A toy car's axle slides endwise until something stops it. Design that stop. There are four in each car, 200,000 a year.

Measure from the outer face of the steel leg in which the axle turns. The leg's end is round, 5 mm across, with a 2.15 mm hole. With the axle centred, the stop's near face belongs at 0.3 mm. The second stop on each axle is set with a slip of card as thick as the whole play, 0.6 mm. A gear or wheel hub begins at 4.65 mm, turns with the axle and should stay clear of the stop.

The axle is a plain plated rod of 1.99 to 2.02 mm. Pupils push the stop along it by hand with no tool, and 150 N is the most we may ask. When the car hits a chair leg, the stop takes 15 N along the axle and must not creep along it. It rubs on the steel leg, dry and indoors.

A plain ring pressed on the rod needs no screw and can be set anywhere, which the card method requires. I mould it in HDPE, which slides well on dry steel and gives enough to be pushed on by hand.

The length is 3.5 mm, so it ends at 3.8 mm and leaves 0.85 mm to the next piece. The outside is 5 mm, the same as the leg's round end, and narrows slightly outward for draft. The bearing face has about 15 mm², so a 15 N knock presses it with only 1 MPa.

The bore is 1.905 mm ±0.032 and grips over nearly the whole length. Even the widest is 0.053 mm tight on the thinnest rod, and the narrowest is 0.147 mm tight on the thickest. I estimate a push of 100 N at the middle of the fit, where the bore is 0.1 mm tight. At the loose end that falls to about 53 N, and HDPE under steady strain keeps only about a third of its grip over the months: some 18 N, against the 15 N knock. A bore of 1.93 mm would be only 0.028 mm tight there and keep some 9 N, so its loosest stops would creep. The tight end asks a push of about 147 N. The grip after creep at the loose end has to be tested, and so has the push at the tight end, where my estimate leaves only 3 N to spare. Both ends of the bore are chamfered 0.3 mm to start on the rod.

The part in CadQuery (millimetres):

```python
"""Sleeve: z runs outward along the axle from the near face, which stands 0.3 from the leg's outer face."""

from math import radians, tan
import cadquery as cq

DRAFT = 1.0
SLOPE = tan(radians(DRAFT))
LEAD_IN = 0.3
AXLE_D = 2.0
SLEEVE_D, SLEEVE_L = 5.0, 3.5
SLEEVE_BORE = AXLE_D - 0.095  # 0.095 under the rod: the loosest fit still holds a 15 N knock once the HDPE has relaxed

sleeve = (
    cq.Workplane("XZ")
    .polyline([(0, 0), (SLEEVE_D / 2, 0), (SLEEVE_D / 2 - SLEEVE_L * SLOPE, SLEEVE_L), (0, SLEEVE_L)])
    .close()
    .revolve(360, (0, 0), (0, 1))
    .faces(">Z").edges().fillet(LEAD_IN)
    .faces(">Z").workplane().hole(SLEEVE_BORE)
    .faces("%CYLINDER").edges("%CIRCLE").chamfer(LEAD_IN)
)

result = sleeve
```
